We need the rear half of an electric gripper's housing, 500 a year. It carries the mechanism and joins it to the robot's wrist. Heights count from the wrist's face, on the centre line.

- Wrist flange: 57.94 mm spigot, with four lugs 11 mm wide and 62.6 mm across, from 5.8 to 7.8 mm high. Bolt heads above it end at 11.8 mm. The housing drops over the lugs and turns 45°. Four radial M2.5 threads in the flange then take its screws, at 3.2 mm height, 20° and 60° to each side of straight back.
- Motor plate: 54 × 35.6 × 8 mm, underside at 53.7 mm, M3 threads in its rear edge at ±24 mm, height 58.6 mm.
- Frame: reaches 17 mm behind the middle plane. Links swing out through the sides and top.
- Lead screw: ends at 102 mm and must be reached by a screwdriver.
- Cable socket: on one side, at 46 mm, in a plate that bridges the joint. Two of the plate's M2 screws enter this half 9.5 mm behind the middle plane, at heights of 34 and 58 mm.
- Front half: meets this one at the middle plane. Its two M3 screws enter this half at ±27 mm, height 64.7 mm.

The base may be 75 mm across. Weight and acceleration put about 3 N m on it. Indoors, IP40 around motor and board.

The shell must locate the plate, lock onto the lugs and shield the electronics. At 500 a year I mill it from 6061, which needs no die, and anodise it. Most of the inside is cut from the parting face, with 4.2 mm pocket corners that admit an ordinary cutter.

Side walls are 3 mm and the rear face is mostly 2 mm. A seat 8.1 mm high takes the motor plate, and two counterbored M3 holes draw it in.

The floor ring is 5.7 mm thick with a 58 mm bore. Gates 12 mm wide pass the lugs, which then turn in a groove 66 mm across. The groove reaches 12.2 mm, clear of the bolt heads. A pin hole in the ring sets the stop, and four radial M2.5 holes clamp the base.

A lip 1.4 mm wide and 1.5 mm high covers the lower joint. Slots free the links, and half of a 6 mm hole in the roof gives access to the screw.

The model, in CadQuery:

```python
"""Rear shell, drawn lying: x across, y up from the wrist's face, z back from the middle plane."""

from math import acos, asin, cos, degrees, radians, sin
import cadquery as cq

LEAD_IN = 0.3
M2, M2_5, M3 = 2, 2.5, 3
PITCH = {M3: 0.5}
CLEAR = {M2_5: 2.9, M3: 3.4}
COUNTERBORE = {M2_5: (4.8, 2.7), M3: (6, 3.1)}  # diameter and depth for ISO 4762 heads
OPENING = 90
A, B = cq.Vector(16.2, 100.5), cq.Vector(30.2, 83.8)
LINK_L, CRANK_L = 55, 24
LINK_W = 10
TIP_BOTTOM = 7
TIP_L = 40
TIP_T = 6
TIP_POCKET = 3.2
PAD_T = 2.5
TOE_IN = 0.3  # the fingers lean in by what the pivots' play gives back under the grip, so the pads shut tips first and then flat
PAD_SEAT = LINK_W / 2 + TIP_T - TIP_POCKET


def turned(x, y, angle):
    c, s = cos(radians(angle)), sin(radians(angle))
    return cq.Vector(x * c - y * s, x * s + y * c)


PAD_REACH = turned(PAD_SEAT + PAD_T, TIP_BOTTOM + TIP_L, -TOE_IN).x
OPEN_ANGLE = degrees(asin((OPENING / 2 + PAD_REACH - A.x) / LINK_L))
E = B + turned(0, CRANK_L, -OPEN_ANGLE)  # the moving pivot on the outer link, with the links leaning outward
MOTOR_Z = 53.7
PLATE_W = 35.6
PLATE_T = 8
PLATE_TOP = MOTOR_Z + PLATE_T
LOBE, LOBE_R = B + cq.Vector(-2.2, 1), 6  # the shoulder of the frame's cheek round B, the outer link's fixed pivot
BLIND_THREAD_L, BLIND_HOLE_L = 7.5, 9
BASE_D, BODY_W, BODY_DEPTH, BODY_H, WALL = 75, 66.6, 45, 106.5, 3
FACE = BODY_DEPTH / 2
SKIRT_H, WAIST_H, WAIST_R = 17, 24.5, 6.5
SHOULDER = [(BODY_W / 2, 71, 10), (36.8, 85.1, 15), (18.8, BODY_H, 7)]  # x, height, corner radius
APRON = [(FACE, 25, 4.5), (28, 18.7, 4.5), (39.5, 13.5, 0)]  # depth, height, corner radius: from the face down to the base
RIM_R = 2.5
PANEL = [(17.7, 30), (17.7, 74), (19.8, 81.5), (11.8, 91.2)]
PANEL_GROOVE_W, PANEL_GROOVE_DEPTH = 1, 0.3
RING_T, RING_BORE = 5.7, 58
RING_LEAD_IN = 0.6
GROOVE_D, GROOVE_W = 66, 6.5  # the arm flange's lugs and screw heads turn in it
POCKET_R, SEAT_R = 4.2, 3.2
SEAT_DEPTH, ROOM_DEPTH, FLARE_DEPTH = PLATE_W / 2, 20.5, 8
ROOM_INSET, SEAT_PLAY = 2.2, 0.1
RIB_Z, RIB_X, BOSS_TOP = 51.7, 23.3, 68.5
UPPER_ROOM = [(29.6, BOSS_TOP, POCKET_R), (33.5, 84.3, 12), (17.4, BODY_H - WALL, POCKET_R)]
UPPER_FLOOR = [(27.3, BOSS_TOP, POCKET_R), (31.1, 83.8, 10), (16.4, BODY_H - WALL - ROOM_INSET, POCKET_R)]
BAYS = [(23, 18, 25.5), (16, 14.5, 31)]  # half width, top and depth of the hollows under the apron
SLOT_DEPTH, SLOT_X, SLOT_Z, SWING_GAP = 9.9, 10, 81, 0.4
WINDOW_DEPTH, WINDOW_X, WINDOW_Z, WINDOW_GAP = 17.2, 14.5, 84, 0.3
LIP_W, LIP_H = 1.4, 1.5
RELEASE_D = 6  # a screwdriver turns the lead screw through this hole, to free the work without current
FRONT_SCREW, REAR_SCREW = cq.Vector(27, 64.7), cq.Vector(24, 58.6)
ISO_ANGLE = 45
LUG_W = 11
LUG_R = 2.2
GATE_REACH, GATE_W = 32, 12
STOP_PIN_D = 2
STOP_PIN_AT = 30.5
BASE_SCREW_Z, BASE_SCREW_ANGLES = 3.2, (30, 70, 110, 150)
PORT_Z = 46
PORT_SCREW_Y, PORT_SCREW_DZ = 9.5, 12
PORT_WINDOW = 10
SIDES = (1, -1)


def polar(d, angles):
    return [(d / 2 * cos(radians(a)), d / 2 * sin(radians(a))) for a in angles]


def pair(p):
    return [(s * p.x, p.y) for s in SIDES]


STOP_PIN = turned(STOP_PIN_AT, (LUG_W + STOP_PIN_D) / 2, ISO_ANGLE)


def rounded(corners):
    """A polygon through (x, y, corner radius)."""
    points = [c[:2] for c in corners]
    sketch = cq.Sketch().polygon([*points, points[0]])
    for x, y, r in corners:
        if r:
            sketch = sketch.vertices(cq.selectors.NearestToPointSelector((x, y, 0))).fillet(r).reset()
    return sketch


def symmetric(right):
    """The same, from its right half, listed upward."""
    return rounded(right + [(-x, y, r) for x, y, r in reversed(right)])


def shell_outline(stock=1):
    """The housing from the front. Its skirt stands wider than the base by the stock that the cylinder takes off."""
    x = BASE_D / 2 + stock
    skirt = SKIRT_H - stock * (WAIST_H - SKIRT_H) / ((BASE_D - BODY_W) / 2)
    return symmetric([(x, 0, 0), (x, skirt, 0), (BODY_W / 2, WAIST_H, WAIST_R), *SHOULDER])


def crest_outline(bottom):
    return symmetric([(BODY_W / 2, bottom, 0), *SHOULDER])


def apron_cut():
    """What the face and its apron take off the cylinder, from the side."""
    return rounded([(FACE, BODY_H + 1, 0), *APRON, (APRON[-1][0], BODY_H + 1, 0)])


def lower_room(inset=0):
    x = BODY_W / 2 - WALL - inset
    return symmetric([(x, RING_T, POCKET_R), (x, RIB_Z, POCKET_R)])


def flared_room(wider=0):
    """The lower room at the parting, where it follows the skirt."""
    wide, narrow = BASE_D / 2 - WALL + wider, BODY_W / 2 - WALL + wider
    return symmetric([(wide, RING_T, POCKET_R), (wide, SKIRT_H - 1, POCKET_R), (narrow, WAIST_H - 1, POCKET_R), (narrow, RIB_Z, POCKET_R)])


def plate_seat():
    x = BODY_W / 2 - WALL
    return symmetric([(x, MOTOR_Z - SEAT_PLAY / 2, SEAT_R), (x, PLATE_TOP + SEAT_PLAY / 2, SEAT_R)])


def motor_way():
    return symmetric([(RIB_X, RIB_Z - 2 * POCKET_R, POCKET_R), (RIB_X, BOSS_TOP + 2 * POCKET_R, POCKET_R)])


def bay(x, top):
    return symmetric([(x, RING_T, POCKET_R), (x, top, POCKET_R)])


def link_slots():
    corner = cq.Vector(SLOT_X + BASE_D / 4, SLOT_Z + BASE_D / 4)
    sketch = cq.Sketch().push(pair(corner)).rect(BASE_D / 2, BASE_D / 2)
    for s, middle in zip(SIDES, pair((B + E) * 0.5)):
        sketch = sketch.push([middle]).slot(CRANK_L, LINK_W + 2 * SWING_GAP, angle=s * (90 - OPEN_ANGLE))
    return sketch.reset().clean()


def cheek_windows():
    corner = cq.Vector(WINDOW_X + BASE_D / 4, WINDOW_Z + BASE_D / 4)
    return (
        cq.Sketch()
        .push(pair(corner)).rect(BASE_D / 2, BASE_D / 2)
        .push(pair(A)).circle(LINK_W / 2 + WINDOW_GAP)
        .push(pair(LOBE)).circle(LOBE_R + WINDOW_GAP)
        .reset()
        .clean()
    )


def port_window(side):
    return cq.Sketch().push([(side * BODY_W / 2, PORT_Z)]).rect(2 * PORT_WINDOW, PORT_WINDOW).reset()


def lip_outline():
    bottom, top = RING_T + GROOVE_W, RIB_Z - POCKET_R - LIP_W
    return flared_room(LIP_W).push([(0, (bottom + top) / 2)]).rect(BASE_D, top - bottom, mode="i").reset()


def panel(grown):
    return (
        cq.Workplane("XY", origin=(0, 0, FACE))
        .polyline([*PANEL, *[(-x, y) for x, y in reversed(PANEL)]])
        .close()
        .offset2D(grown)
        .extrude(-PANEL_GROOVE_DEPTH)
    )


def shell_skin():
    """Half of the housing, solid. The base's cylinder runs on up the corners and round the shoulders."""
    skin = cq.Workplane("XY").placeSketch(shell_outline()).extrude(BASE_D / 2 + 1)
    skin = skin.cut(cq.Workplane("XZ").rect(2 * BASE_D, 2 * BASE_D).circle(BASE_D / 2).extrude(-PLATE_TOP))
    skin = skin.cut(cq.Workplane("ZY", origin=(BASE_D, 0, 0)).placeSketch(apron_cut()).extrude(2 * BASE_D))

    crest = cq.Wire.assembleEdges(crest_outline(PLATE_TOP).edges("not <Y").vals())
    x, z = BODY_W / 2 + 1, FACE + 1
    low, high = degrees(acos(x / (BASE_D / 2))), degrees(asin(z / (BASE_D / 2)))
    start, middle, end = polar(BASE_D, (low, (low + high) / 2, high))
    corner = (
        cq.Workplane("XZ", origin=(0, PLATE_TOP, 0))
        .moveTo(x, z)
        .lineTo(*start)
        .threePointArc(middle, end)
        .close()
        .sweep(crest, transition="transformed")
    )
    skin = skin.cut(corner)

    # the rim runs round the face and its apron together
    front = [f for f in skin.faces().vals() if f.Center().z > FACE - 1e-3 and f.BoundingBox().ymin > 1]
    edges = [e for f in front for e in f.Edges()]
    rim = [e for e in edges if sum(e.isSame(other) for other in edges) == 1]
    return skin.newObject(rim).fillet(RIM_R)


def half_shell(port_side):
    shell = shell_skin().union(cq.Workplane("XY").placeSketch(lip_outline()).extrude(-LIP_H))
    pockets = [(flared_room(), FLARE_DEPTH), (lower_room(), SEAT_DEPTH), (symmetric(UPPER_ROOM), SEAT_DEPTH), (motor_way(), SEAT_DEPTH),
               (plate_seat(), SEAT_DEPTH), (lower_room(ROOM_INSET), ROOM_DEPTH), (symmetric(UPPER_FLOOR), ROOM_DEPTH),
               *[(bay(x, top), depth) for x, top, depth in BAYS],
               (link_slots(), SLOT_DEPTH), (cheek_windows(), WINDOW_DEPTH), (port_window(port_side), PORT_WINDOW / 2)]
    for profile, depth in pockets:
        shell = shell.cut(cq.Workplane("XY", origin=(0, 0, -depth)).placeSketch(profile).extrude(2 * depth))

    # the ring's bore, with gates for the lugs
    shell = shell.cut(cq.Workplane("XZ").circle(RING_BORE / 2).extrude(-RING_T))
    for size in ((2 * GATE_REACH, GATE_W), (GATE_W, 2 * GATE_REACH)):
        shell = shell.cut(cq.Workplane("XZ").rect(*size).extrude(-RING_T).edges("|Y").fillet(LUG_R))
    lead_in = cq.Solid.makeCone(RING_BORE / 2 + RING_LEAD_IN, RING_BORE / 2, RING_LEAD_IN, cq.Vector(0, 0, 0), cq.Vector(0, 1, 0))
    shell = shell.cut(cq.Workplane(obj=lead_in))
    shell = shell.cut(cq.Workplane("XZ", origin=(0, RING_T, 0)).circle(GROOVE_D / 2).extrude(-GROOVE_W))

    shell = shell.cut(cq.Workplane("XZ", origin=(0, BODY_H, 0)).circle(RELEASE_D / 2).extrude(2 * WALL))
    shell = shell.cut(panel(PANEL_GROOVE_W / 2).cut(panel(-PANEL_GROOVE_W / 2)))
    port_screws = (
        cq.Workplane("YZ", origin=(port_side * BODY_W / 2, 0, 0))
        .pushPoints([(PORT_Z + s * PORT_SCREW_DZ, PORT_SCREW_Y) for s in SIDES])
        .circle(M2 / 2)
        .extrude(-port_side * 2 * WALL)
    )
    return shell.cut(port_screws)


def counterbored(shell, plane, points, size, depth):
    return (
        shell.copyWorkplane(cq.Workplane(plane))
        .pushPoints(points)
        .cboreHole(CLEAR[size], *COUNTERBORE[size], depth)
    )


def blind_m3(shell, points, thread=BLIND_THREAD_L, drilled=BLIND_HOLE_L):
    """Blind M3 holes from the parting, with their tap drill's run-on."""
    for d, depth in ((M3, thread), (M3 - PITCH[M3], drilled)):
        shell = shell.cut(cq.Workplane("XY").pushPoints(points).circle(d / 2).extrude(depth))
    return shell


def base_screws(d):
    """The base screws' axes, facing outward on this diameter."""
    return [cq.Plane(origin=(x, BASE_SCREW_Z, z), xDir=(0, 1, 0), normal=(x, 0, z)) for x, z in polar(d, BASE_SCREW_ANGLES)]


shell = half_shell(1)
shell = counterbored(shell, cq.Plane.XY(origin=(0, 0, FACE)), pair(REAR_SCREW), M3, FACE - SEAT_DEPTH)
shell = blind_m3(shell, pair(FRONT_SCREW))
for plane in base_screws(BASE_D):
    shell = counterbored(shell, plane, [(0, 0)], M2_5, BASE_D - RING_BORE)
shell = (
    shell.copyWorkplane(cq.Workplane("XZ"))
    .pushPoints([(-STOP_PIN.x, STOP_PIN.y)])
    .cskHole(STOP_PIN_D, STOP_PIN_D + 2 * LEAD_IN, 90, RING_T)
)

result = shell
```
